In a tape robot a small sled leads a ribbon cable beside the long track: it travels 380 mm with the carriage at 250 mm/s, and waits at the track's start when the carriage leaves sideways. Sizes count from the track's middle and the tray's underside, with the sled in its waiting place. It rides on the left wall, whose faces are at x = -29.5 and -31.5, with a lip out to -33 between z 9 and 11. The carriage takes it by a notch from y = -24 to 10.5, z 11 to 13, open as far as x = -27.2, and by a fork from y = -22.2 to -13.8, z 8.8 to 11, ending at x = 12.5. A fixed 3 mm post at (-22.1, 8.1), up to z = 8.4, is there to hold it against the ribbon's 0.3 N. The ribbon stands from z = 4.6 to 11.8 and must be turned toward the carriage on a radius of about 10 mm. 3,000 are needed yearly.

The sled slides dry and needs a springy catch, so I mould it in acetal as one piece.

A saddle 33.5 mm long lies over the wall. A rib inside and a guide outside keep it straight with 0.2 mm of play, and a lip reaches under the wall's lip so that it cannot lift. A window above that lip lets the mould form it without a slide. The saddle fills the carriage's notch, and an 8 mm wide tongue reaches into the fork up to x = 12; its end is bevelled to find its way in.

The catch is an arm 2.5 mm thick with a barb 20 mm from its root. The post bends it 1.2 mm, a strain of 1.5 x 1.2 x 2.5/20² = 1.1 %, which acetal stands repeatedly. I estimate its hold at a few newtons, well over the ribbon's pull; that is to be tested.

A 2 mm fence, curved at its front end on 8.5 mm, carries the ribbon round.

The part in CadQuery (millimetres):

```python
"""Ribbon sled. Goes along the long track with the carriage, waits in the corner when the carriage takes the short track, and turns the ribbon after it"""

import math
import cadquery as cq

DRAFT = 1
PLAY = 0.2
TRACK_TOP = 11
LIP_UNDER = 9
WALL_IN, WALL_OUT, LIP_OUT = 29.5, 31.5, 33
PLATE_TOP = 13
HOOK_IN = LIP_OUT + PLAY
HOOK_LIP = WALL_OUT + 0.4
HOOK_UNDER = 7.3
HOOK_TOP = LIP_UNDER - 0.3
WINDOW_IN = HOOK_IN - 2.5
LUG_UNDER = 8.8
SADDLE_Y, TONGUE_Y, TONGUE_END = (-23.5, 10), (-22, -14), 12
SADDLE_IN, TONGUE_TOP = -27.2, TRACK_TOP - PLAY
CATCH_X = (-26.5, -24)
CATCH_Z = (5.8, 8.4)
CATCH_LONG = 20
BARB = 1.6
BARB_ANGLE = 40
BARB_TIP = (CATCH_X[1] + BARB, TONGUE_Y[1] + CATCH_LONG)
NOSE_CENTRE, NOSE_R = (-39, -34), 8.5
RIBBON_Z = 4.6


def prism(corners, start, end, draft=0):
    """Extrudes an outline from start to end along z; with draft it narrows toward end."""
    return cq.Workplane("XY", origin=(0, 0, start)).polyline(corners).close().extrude(end - start, taper=draft)


def block(xs, ys, start, end):
    return cq.Workplane("XY", origin=(xs[0], ys[0], start)).box(xs[1] - xs[0], ys[1] - ys[0], end - start, centered=False)


def nose(radius, angle):
    a = math.radians(angle)
    return (NOSE_CENTRE[0] + radius * math.cos(a), NOSE_CENTRE[1] + radius * math.sin(a))


SLED_WINDOW = ((-HOOK_IN, -WINDOW_IN), (TONGUE_Y[1] + 3, 0))

top, fence_x = PLATE_TOP - PLAY, NOSE_CENTRE[0] - NOSE_R
(front, rear), face = SADDLE_Y, -WALL_IN + PLAY

saddle = block((fence_x, SADDLE_IN), SADDLE_Y, TRACK_TOP, top)
lug = prism([(face, front + 3), (face + 0.8, front), (SADDLE_IN, front), (SADDLE_IN, rear), (face + 0.8, rear), (face, rear - 3)], LUG_UNDER, TRACK_TOP)
tongue = prism([(SADDLE_IN, TONGUE_Y[0]), (TONGUE_END - 2, TONGUE_Y[0]), (TONGUE_END, TONGUE_Y[0] + 1), (TONGUE_END, TONGUE_Y[1] - 1),
                (TONGUE_END - 2, TONGUE_Y[1]), (SADDLE_IN, TONGUE_Y[1])], LUG_UNDER, TONGUE_TOP)
tongue = tongue.cut(
    cq.Workplane("XZ", origin=(0, TONGUE_Y[1], 0))
    .polyline([(TONGUE_END - 3, TONGUE_TOP), (TONGUE_END, TONGUE_TOP - 0.8), (TONGUE_END, TONGUE_TOP)])
    .close()
    .extrude(TONGUE_Y[1] - TONGUE_Y[0])
)

# The catch clicks past a post of the corner, and holds about 2 N against the ribbon's pull of 0.3 N while the sled waits.
flank = BARB / math.tan(math.radians(BARB_ANGLE))
catch_root = block((SADDLE_IN, CATCH_X[1]), TONGUE_Y, CATCH_Z[0], LUG_UNDER)
catch = prism([(CATCH_X[0], TONGUE_Y[1]), (CATCH_X[1], TONGUE_Y[1]), (CATCH_X[1], BARB_TIP[1] - flank), BARB_TIP, (CATCH_X[1], BARB_TIP[1] + flank),
               (CATCH_X[0], BARB_TIP[1] + flank)], *CATCH_Z)

hook = prism([(-HOOK_IN, front + 3), (-HOOK_IN - 0.6, front), (-HOOK_IN - 2, front), (-HOOK_IN - 2, rear), (-HOOK_IN - 0.6, rear), (-HOOK_IN, rear - 3)], TRACK_TOP, HOOK_UNDER, draft=DRAFT)
hook_lip = block((-HOOK_IN - 1, -HOOK_LIP), (SLED_WINDOW[1][0] + 0.3, SLED_WINDOW[1][1] - 0.3), HOOK_UNDER, HOOK_TOP)

fence = (
    cq.Workplane("XY", origin=(0, 0, top))
    .moveTo(fence_x - 1, rear - 1)
    .lineTo(fence_x - 1, NOSE_CENTRE[1])
    .threePointArc(nose(NOSE_R + 1, 180 + 58 / 2), nose(NOSE_R + 1, 180 + 58))
    .tangentArcPoint(nose(NOSE_R - 1, 180 + 58), relative=False)
    .threePointArc(nose(NOSE_R - 1, 180 + 58 / 2), (fence_x + 1, NOSE_CENTRE[1]))
    .lineTo(fence_x + 1, rear - 1)
    .tangentArcPoint((fence_x - 1, rear - 1), relative=False)
    .close()
    .extrude(RIBBON_Z - top, taper=DRAFT)
)

sled = (
    saddle.union(lug)
    .union(tongue)
    .union(catch_root)
    .union(catch)
    .union(hook)
    .union(hook_lip)
    .cut(block(*SLED_WINDOW, TRACK_TOP, top))
    .union(fence)
)

result = sled
```
